- Job: the dark face of a robot's head. A stereo camera looks out through it, and people should not see the electronics behind.
- Datum: the head's tilt axis, z up.
- Head shell: its front is curved in one direction only, to a 300 mm radius about a level line at z 100. At that height it stands furthest forward, 124 mm in front of the tilt axis (y -124). It runs from its lower rim at z 49 up to z 120, then rounds back at 38 mm radius. It is 212 mm wide at the rim and 226 mm at z 104, with 8 mm rounded edges.
- Camera window in that shell: 96 mm wide, z 74 to 102.
- Below the rim the head is open in front; the chin stands about 30 mm further back.
- Load: wiping and fingers. Indoors.
- 10 a year.

Smoked acrylic lets the camera see out and hides what lies behind it. The shell's front curves one way only, so a flat sheet can follow it without stretching. The visor is laser-cut flat from 2 mm sheet, then warmed and bent over a form to a 300 mm inner radius.

It runs from z 28 to z 128, about 101 mm along the curve. The lower 21 mm hang below the shell's rim and screen the opening above the chin. At the top the shell begins to round back at z 120, so the edge stands about 0.6 mm clear there, which the glue can fill.

The sheet is 212 mm wide from z 100 up and narrows to 184 mm at its lower edge, so it stays inside the shell's outline. It is glued on round the camera window, with over 50 mm of land on each side. No screw or frame crosses the view.

The part in FreeCAD (millimetres):

```python
"""Visor."""

import math

import FreeCAD as App
import Part
from FreeCAD import Vector

HEAD_FRONT = -124
VISOR_R, VISOR_Z, VISOR_T, VISOR_TOP, VISOR_LOW, VISOR_HALF, VISOR_HALF_LOW = 300, 100, 2, 128, 28, 106, 92


def sin(degrees):
    return math.sin(math.radians(degrees))


def cos(degrees):
    return math.cos(math.radians(degrees))


VISOR_EDGE = [(VISOR_HALF_LOW, VISOR_LOW), (102, 60), (VISOR_HALF, VISOR_Z)]

ends = [math.degrees(math.asin((z - VISOR_Z) / VISOR_R)) for z in (VISOR_LOW, VISOR_TOP)]
at = lambda r, angle: Vector(-VISOR_HALF, HEAD_FRONT + VISOR_R - r * cos(angle), VISOR_Z + r * sin(angle))

inner = [at(VISOR_R, angle) for angle in (ends[0], 0, ends[1])]
outer = [at(VISOR_R + VISOR_T, angle) for angle in (ends[1], 0, ends[0])]
profile = Part.Wire([
    Part.Arc(*inner).toShape(),
    Part.LineSegment(inner[-1], outer[0]).toShape(),
    Part.Arc(*outer).toShape(),
    Part.LineSegment(outer[-1], inner[0]).toShape(),
])
visor = Part.Face(profile).extrude(Vector(2 * VISOR_HALF, 0, 0))

for s in (-1, 1):
    edge = [Vector(s * x, -150, z) for x, z in VISOR_EDGE]
    rest = Part.makePolygon([
        edge[-1],
        Vector(s * 120, -150, VISOR_Z),
        Vector(s * 120, -150, 20),
        Vector(s * VISOR_HALF_LOW, -150, 20),
        edge[0],
    ])
    side = Part.Face(Part.Wire([Part.Arc(*edge).toShape()] + rest.Edges))
    visor = visor.cut(side.extrude(Vector(0, 50, 0)))

result = visor.removeSplitter()
Part.show(result)
```
